A sheet housing at the tail of a trench roller covers the battery and control box, and this wall closes its rear. Heights are from the deck, widths from the centre line. The hood it is welded into is 554 wide inside and 310 high, with 3 mm corners, and its sides run on to 17 below the deck. Below the deck, the wall bolts to an angle with M8 threads 85 either side, 35 down. There it passes between two frame plates, 530 apart, whose tops lie 30 below the deck; the deck can sink 8. The battery, 197 wide and 225 tall over its posts, has to come out this way, past a door held by M5 weld nuts. 200 a year.

The wall is one flat piece of 3 mm S235, laser-cut, since the hood around it gives the stiffness.

Above, it fills the hood: 554 wide, with its top corners rounded to suit. At 17 below the deck it steps in to 508, which leaves 11 to each frame plate, and 5 above their tops when the deck is right down. This tongue runs to 55 below the deck and has two 9 mm holes for the angle's bolts.

The door opening is 468 by 252 and starts 30 above the deck. The battery is lifted over that sill and still has 27 above it. Six 7 mm holes round the opening locate the weld nuts, 8 mm outside its edge, so the door can lap the opening all round.

CAD program (OpenSCAD, mm):

```openscad
// Rear wall: x from the centre line, y up, z rearward from the inner face. y = 0 lies 600 below the deck.

$fn = 96;
eps = 0.01;

SIDES = [-1, 1];
CLEAR_M8 = 9;
DECK_Z = 600;
DECK_T = 10;
SHEET_T = 3;
SHEET_R = 3;
BODY_HALF = 280;
BODY_TOP = 913;
SKIRT_FOOT = 545;
SKIRT_HALF = 254;
COVER_BOLTS = [-374, -204];
COVER_BOLT_Z = 625;
WELD_NUT_HOLE = 7;  // DIN 929 M5
RAIL_BOLTS = COVER_BOLTS[1] - COVER_BOLTS[0];
HOOD_SKIRT = 583;
DOOR = [500, 284];
DOOR_Z = 756;
DOOR_LAP = 16;
DOOR_R = 12;
DOOR_SCREWS = [for (x = [-1, 0, 1], s = SIDES) [x * (DOOR[0] / 2 - 8), s * (DOOR[1] / 2 - 8)]];

WALL_CORNER = [BODY_HALF - SHEET_T, BODY_TOP - SHEET_T, SHEET_R];
REAR_BOLT_Z = DECK_Z - DECK_T - (COVER_BOLT_Z - DECK_Z);

function unit(v) = v / norm(v);

// The points of corner p, rounded by r, on the way from one neighbour to the next.
function corner(from, p, to, r, steps = $fn / 4) =
    r == 0 ? [p] :
    let (
        a = unit(from - p),
        b = unit(to - p),
        half = acos(a * b) / 2,
        inward = unit(a + b),
        centre = p + inward * r / sin(half),
        middle = atan2(-inward[1], -inward[0]),
        sweep = sign(cross(a, b)) * (90 - half)
    )
    [for (k = [0:steps])
        let (t = middle + sweep * (1 - 2 * k / steps))
        centre + r * [cos(t), sin(t)]];

// A polygon; the third number rounds that corner.
module outline(corners) {
    n = len(corners);
    xy = [for (c = corners) [c[0], c[1]]];
    polygon([for (i = [0:n - 1])
        each corner(xy[(i + n - 1) % n], xy[i], xy[(i + 1) % n], corners[i][2])]);
}

// Corners on the +x side, and their images on the other.
function mirrored(half) =
    concat(half, [for (i = [len(half) - 1:-1:0]) [-half[i][0], half[i][1], half[i][2]]]);

module rounded_rectangle(size, r) {
    offset(r = r)
        square([size[0] - 2 * r, size[1] - 2 * r], center = true);
}

module hole(d) {
    translate([0, 0, -eps])
        cylinder(d = d, h = SHEET_T + 2 * eps);
}

difference() {
    linear_extrude(SHEET_T)
        difference() {
            outline(mirrored([
                [SKIRT_HALF, SKIRT_FOOT, 8],
                [SKIRT_HALF, HOOD_SKIRT, 3],
                [WALL_CORNER[0], HOOD_SKIRT, 0],
                WALL_CORNER
            ]));
            translate([0, DOOR_Z])
                rounded_rectangle([DOOR[0] - 2 * DOOR_LAP, DOOR[1] - 2 * DOOR_LAP], DOOR_R);
        }
    for (c = DOOR_SCREWS)
        translate([c[0], DOOR_Z + c[1], 0])
            hole(WELD_NUT_HOLE);
    for (s = SIDES)
        translate([s * RAIL_BOLTS / 2, REAR_BOLT_Z, 0])
            hole(CLEAR_M8);
}
```
